Job: join a tubular mast to the frame of a transfer car so that it can be unbolted for transport.

Datum: the face of the wall behind the mast, and the mast's centre line.

- The mast is 80 square, its back in the plane of the wall's face. It is welded on top of this part.
- A bracket on top of the wall holds the mast by a bolt, 1960 above the pad.
- Below lies a flat pad that reaches 140 forward of the wall, 95 to the left and 85 to the right.
- The pad has four M10 threads, 59 to each side, at 20 and 100 forward. The bolts' flanges are 22 across.
- Nothing may reach behind the wall's face.
- The mast passes on up to 242 N m, forward or backward.
- Mast and pad are both welded parts, so their positions vary by about a millimetre.
- Six a year.

A flat plate does this job, so it is laser-cut from 10 mm S235, 150 x 120 with corners of 6. Its back edge lies flush with the mast's back, which keeps it clear of the wall. The seam along that edge is ground flush, since a bead would stand behind the wall's face. The mast therefore stands 20 behind the plate's centre.

Whichever way the mast is pulled, the plate tips about one edge and the far pair of bolts holds it at a lever of 100. That makes 242 / 0.1 = 2.4 kN for the pair, light work for M10. The front edge lies 40 ahead of the mast, so the plate bends with up to 97 N m over its 150 width: 39 MPa.

The holes are 12 instead of the usual 11. The extra millimetre lets the mast settle where the wall's bracket wants it, before the bolts are tightened.

CAD program (build123d, mm):

```python
"""Mast foot. Origin in the middle of its underside, 60 forward of the wall's face; +y points to the wall, and the mast's centre line is at y = 20."""

from collections import namedtuple
from build123d import *

Bore = namedtuple("Bore", "at along d depth tapped sink reamed", defaults=[False, 0, False])  # a drilled, tapped, countersunk or reamed hole
SOLE = 10  # the plate's thickness
MAST_FOOT = (150, 120)
MAST_BOLTS = (118, 80)
Z = Vector(0, 0, 1)
UP = (Align.CENTER, Align.CENTER, Align.MIN)
SIDES = (-1, 1)


def rod(at, along, d, length, mode=Mode.ADD):
    with Locations(Plane(at, z_dir=along)):
        Cylinder(d / 2, length, align=UP, mode=mode)


def drill(bores):
    for bore in bores:
        rod(bore.at, bore.along, bore.d, bore.depth, Mode.SUBTRACT)
        if bore.sink:
            with Locations(Plane(bore.at, z_dir=bore.along)):
                Cone(bore.sink / 2, 0, bore.sink / 2, align=UP, mode=Mode.SUBTRACT)


def grid(w, h):
    return [(s * w / 2, t * h / 2) for s in SIDES for t in SIDES]


def rounded(plane, w, h, r, at=(0, 0)):
    with BuildSketch(plane) as outline:
        with Locations(at):
            RectangleRounded(w, h, r)
    return outline.sketch


with BuildPart() as foot:
    extrude(rounded(Plane.XY, *MAST_FOOT, 6), SOLE)
    drill([Bore((x, y, 0), Z, 12, SOLE) for x, y in grid(*MAST_BOLTS)])

result = foot.part
```
